- Housing for a depth camera on the front of a patrol robot's hood.
- Datum: the hood's centre line, 623 mm above the floor. The hood is flat there for 85 mm to each side and leans back 26° from upright.
- The camera must look forward and 10° down. It is 99 mm wide, 23 high and 20 deep, weighs 75 g, and has two M3 threads in its back, 45 mm apart.
- Its lead leaves at the robot's left end and enters the hood by a 12 mm hole, 58 mm to the left and 18 mm above the datum.
- Two more 12 mm holes, 22.5 mm to each side and 13 mm up, let a key reach the camera's screws from inside the hood.
- A 2 mm window closes the front; the camera must be able to go in there before it.
- Indoors, wiped daily.
- 120 a year.

Each wall of this hood meets a sloping surface at its own angle, and a seat crosses its inside. At 120 a year I print it in PA12 powder and paint it, so no tool is needed.

The front is 154 × 50 mm and faces 10° down. The back is cut along the hood's slope, for bonding, so the housing is shallow below and deep above. Walls are 2.5 mm or a little more, up to 3.3 mm at the top near the front.

The camera goes in through a 143 × 39 mm mouth and rests on a 3 mm bar, 24.5 mm behind the front. I set it 7 mm above the middle. On the middle line the bar's lower edge would run about 2 mm into the leaning hood, and the camera's about 3.5 mm. As set, the camera clears the hood by 0.6 mm. The room beside the camera takes its lead.

A 2 mm deep rebate round the mouth receives the window flush, with 2.5 mm of air between it and the camera.

The part in build123d (millimetres):

```python
"""Brow. Hood of the depth camera; its back lies on the sloping front of the robot's hood.

The origin is the middle of the front face, level with the datum and 25.6 mm ahead of the robot's hood.
x points to the robot's left, y up, and z out of the front, 10 degrees down.
"""

import math
from build123d import *

DOWN = (Align.CENTER, Align.CENTER, Align.MAX)
CUT = Mode.SUBTRACT
HOOD_FRONT = (352, 436, 0.49)
BROW_W, BROW_H, BROW_Y, BROW_Z = 154, 50, -286, 623
DEPTH_UP, DEPTH_BACK, DEPTH_PITCH = 7, 24.5, 45  # depth camera: 2 M3 at 45


def reach(wall, z, inset=0):
    """How far a leaning wall stands from the middle at a height, or a wall parallel to it further in."""
    at, level, lean = wall
    return at - lean * (z - level) - inset * math.hypot(1, lean)


def on_front(wall, x, z, inset=0):
    """The plane of a front wall at a point, looking out."""
    return Plane((x, -reach(wall, z, inset), z), (1, 0, 0), (0, -1, wall[2]))


def brow_plane():
    return Plane((0, BROW_Y, BROW_Z), (1, 0, 0), (0, -1, -0.18))


def brow_outline(inset, rise=0, spread=0):
    low, high, half = inset - BROW_H / 2, BROW_H / 2 + rise - inset, BROW_W / 2 + spread - inset
    with BuildSketch() as outline:
        Polygon((-half, low), (half, low), (half - 5, high), (5 - half, high), align=None)
        fillet(outline.vertices().group_by(Axis.Y)[-1], 15 - inset)
        fillet(outline.vertices().group_by(Axis.Y)[0], 8 - inset)
    return outline.sketch


def body(inset, start):
    with BuildPart() as solid:
        with BuildSketch(Plane.XY.offset(-start)):
            add(brow_outline(inset))
        with BuildSketch(Plane.XY.offset(-62)):
            add(brow_outline(inset, 14, 4))
        loft()
    return solid.part

outer, room = body(0, 0), body(2.5, 4)
with BuildPart() as brow:
    add(outer)
    add(room, mode=CUT)
    with Locations((0, DEPTH_UP, -DEPTH_BACK)):  # seat of the camera
        Box(BROW_W - 6, 9, 3, align=DOWN)
        with GridLocations(DEPTH_PITCH, 0, 2, 1):
            Hole(1.7)
    for inset, depth in ((3, 2), (5.5, 5)):
        with BuildSketch():
            add(brow_outline(inset))
        extrude(amount=-depth, mode=CUT)
    split(bisect_by=Plane(brow_plane().location.inverse() * on_front(HOOD_FRONT, 0, BROW_Z).location), keep=Keep.TOP)

result = brow.part
```
